Under the neck cushion of a salon head bath, a cross member must carry the client's neck, because the plastic seat that lies on it cannot span the width alone. It fits between two upright steel plates whose inner faces are 272 mm apart, each 4.76 mm thick with a 6.4 mm hole for an M6 × 16 screw on the member's axis, and it bears up to 200 N spread over its middle 100 mm. It is splashed with warm soapy water all day; 2,000 are made a year.

The load makes a bending moment of 100 × 136 − 100 × 25 = 11,100 N·mm in the middle. A solid 8 mm rod has a section modulus of 50 mm³ and would see 221 MPa, more than annealed 304 bears. A tube of 10 × 2.5 mm has 92 mm³, sees 121 MPa and sags about 0.9 mm.

The tube's 5 mm bore is also the tapping size for M6, so the ends need no drilling. Each is tapped 13 mm deep. The screw reaches 16 − 4.76 = 11.2 mm into it and cannot bottom.

The bar is sawn from drawn stainless 304 tube and faced on the lathe to 272 mm, because its length sets the distance between the plates. The ends get a 0.4 mm chamfer. Nothing else is machined, and the drawn surface stays.

CAD program (CadQuery, mm):

```python
"""Neck bar. Lies under the bowl's seat, and takes the neck's load to the hangers. Its origin is its middle."""

import cadquery as cq

LEAD_IN = 0.4
SPIGOT_X = 102.5
SPIGOT_HEAD_L = 17.5
FRICTION_T = 1
BLOCK_X, BLOCK_T = SPIGOT_X + SPIGOT_HEAD_L + FRICTION_T, 15
HANGER_X = BLOCK_X + BLOCK_T
NECK_BAR_D = 10
NECK_BAR_BORE = 5
NECK_BAR_THREAD = 6
NECK_BAR_TAPPED = 13

bar = (
    cq.Workplane("XY")
    .cylinder(2 * HANGER_X, NECK_BAR_D / 2)
    .edges("%CIRCLE")
    .chamfer(LEAD_IN)
    .faces(">Z")
    .workplane()
    .hole(NECK_BAR_BORE)
)
for end in (">Z", "<Z"):
    bar = bar.faces(end).workplane().hole(NECK_BAR_THREAD, NECK_BAR_TAPPED)

result = bar
```
